Job: insulate one live heating column from the earthed aluminium pressed on both its faces, and still let 25 W through. The column is 3.62 mm thick and sits on a plastic leg 9.4 wide. Its stones have 420 mm² on each face, and its wide live metal ends at y = ±31 from the middle. Aluminium plates bear on both faces as far as y = ±31. A plastic shoulder at y = -35 and an earthed wall at y = 35.2 limit the length. Sideways there is an earthed wall 5.0 mm from the column's centre line and, on the other side, a post whose face is also 5.0 mm away. Live metal needs 4 mm of creepage at each end. The part must stand 1,500 V for a minute at 170 °C, 190 at worst, under 0.45 MPa. Two go in each heater, so 4,000 a year.

Thin and conductive matter equally here. I wind three turns of 0.05 mm alumina-filled polyimide film on a flat mandrel, so no single flaw goes through the wall. At 0.45 W/mK, 0.15 mm over 420 mm² is 0.8 K/W a face. Plain polyimide, at about 0.12, would be 3 K/W.

A closed tube insulates the column's sides as well as its pressed faces. The bore is 9.5 x 3.62 mm, to slide over the leg and lie flat on the stack. Outside it is 9.8 wide, 0.1 mm clear of both the wall and the post.

It is 70 mm long, so it stands 4 mm past the wide live metal and the plates at each end, and it fits between shoulder and wall with 0.2 to spare. The ends are simply open.

The model, in OpenSCAD:

```openscad
// Insulating sleeve. The basic insulation: three turns of 0.05 alumina-filled polyimide, 0.45 W/mK.

$fn = 96;

stone_l = 30;
stone_t = 2.4;
stone_step = 32;
electrode_t = 0.61;
film = 0.15;
sleeve_bore = 9.5;
sleeve_r = 0.25;
creepage = 4;
live_l = stone_step + stone_l;
stack_t = stone_t + 2 * electrode_t;
sleeve_end = live_l / 2 + creepage;

module rounded_rectangle(width, height, r) {
    offset(r = r)
        square([width - 2 * r, height - 2 * r], center = true);
}

module sleeve() {
    rotate([90, 0, 0])
        linear_extrude(height = 2 * sleeve_end, center = true)
            difference() {
                rounded_rectangle(sleeve_bore + 2 * film, stack_t + 2 * film, sleeve_r + film);
                rounded_rectangle(sleeve_bore, stack_t, sleeve_r);
            }
}

sleeve();
```
